The gas spring on a robot's shoulder ends in a stud. Design the eye that joins the stud to a bearing on a fixed pin. Zero is the bearing's centre: z along the pin, outward; x toward the spring.

The bearing is a spherical plain one, 62 outside, its outer ring 22 wide. The stud is M20 × 1.5, 14 long, on the x axis; behind it the spring has a flat shoulder, 50 across, at x = 60. On the inner side a spacer, 52 across, surrounds the pin up to z = −18, and a bracket's face stands at z = −37. An outer cap holds the bearing in, with four M6 screws on a 92 circle; its flange bears on the eye at z = 44, and its spigot reaches in to the outer ring at z = 11.

The spring only pushes, with up to 32 kN, and the eye must be able to tilt 2°. The spring's barrel begins at x = 70. Coolant mist. Volume: 300.

A push needs a broad face more than a long thread. On a disc of 132, a flat at x = 60 is 55 wide, so the spring's whole 50 mm shoulder bears on it, at 32 kN / 1,650 mm² = 19 MPa. The disc is turned from C45, then the flat is milled and tapped.

The M20 hole stays blind. Its drilled floor lies 9 mm short of the bearing's seat, and the point of the 18.5 drill, which isn't drawn, goes 5.6 deeper and stops 3.5 mm short, so the seat is whole exactly where the load passes.

The seat is 61.98, a light press fit, open to the outside and ending at a shoulder at z = −11. Inside the shoulder the throat is 56, which leaves 2 mm round the spacer; a 2° tilt uses 1.2 of it. The inner face lies at z = −34, 3 mm off the bracket, where the same tilt takes 2.3 at the rim. Four M6 threads, 15 deep, take the cap. Paint keeps rust off the outside.

CAD program (CadQuery, mm):

```python
"""Rear eye."""

import math
import cadquery as cq

EDGE = 0.5  # chamfer on turned corners
TIGHT = 0.01  # the step of a close fit


def polar(radius, angle):
    return radius * math.cos(math.radians(angle)), radius * math.sin(math.radians(angle))


def circle_of(count, diameter, first=None):
    """A bolt circle; it starts half a step from the x axis unless its first angle is given."""
    return [polar(diameter / 2, (180 / count if first is None else first) + 360 * k / count) for k in range(count)]


CENTRE = [(0, 0)]

GE40 = (40, 62, 28)
SPHERE_RING = 22
SEAT_D = GE40[1] - 2 * TIGHT  # the bore that its outer ring is pressed into

EYE_D = 132
EYE_FLAT = 60
STUD = 14
EYE_THROAT = 56
EYE_START, EYE_END = -34, 44
EYE_BOLTS = circle_of(4, 92)


def tapped(body, plane, points, d, pitch, depth):
    """Cuts holes in the body; threads are plain, at their major diameter."""
    return (
        body.copyWorkplane(plane)
        .pushPoints(points)
        .hole(d - pitch, depth + 2 * pitch)
        .copyWorkplane(plane)
        .pushPoints(points)
        .hole(d, depth)
    )


outside, throat, seat = EYE_D / 2, EYE_THROAT / 2, SEAT_D / 2
step = -SPHERE_RING / 2

# the blank, with every outer corner chamfered
eye = (
    cq.Workplane("XZ")
    .polyline(
        [
            (outside - EDGE, EYE_START),
            (outside, EYE_START + EDGE),
            (outside, EYE_END - EDGE),
            (outside - EDGE, EYE_END),
            (seat + EDGE, EYE_END),
            (seat, EYE_END - EDGE),
            (seat, step),
            (throat + EDGE, step),
            (throat, step - EDGE),
            (throat, EYE_START + EDGE),
            (throat + EDGE, EYE_START),
        ]
    )
    .close()
    .revolve(360, (0, 0, 0), (0, 1, 0))
)

# the flat for the stud
eye = eye.cut(cq.Workplane("YZ", origin=(EYE_FLAT, 0, 0)).rect(2 * EYE_D, 2 * EYE_D).extrude(EYE_D))

eye = tapped(eye, cq.Workplane("XY", origin=(0, 0, EYE_END)), EYE_BOLTS, 6, 1, 15)
# blind, so that the bearing's seat is whole under the load
eye = tapped(eye, cq.Workplane("YZ", origin=(EYE_FLAT, 0, 0)), CENTRE, 20, 1.5, STUD + 3)

result = eye
```
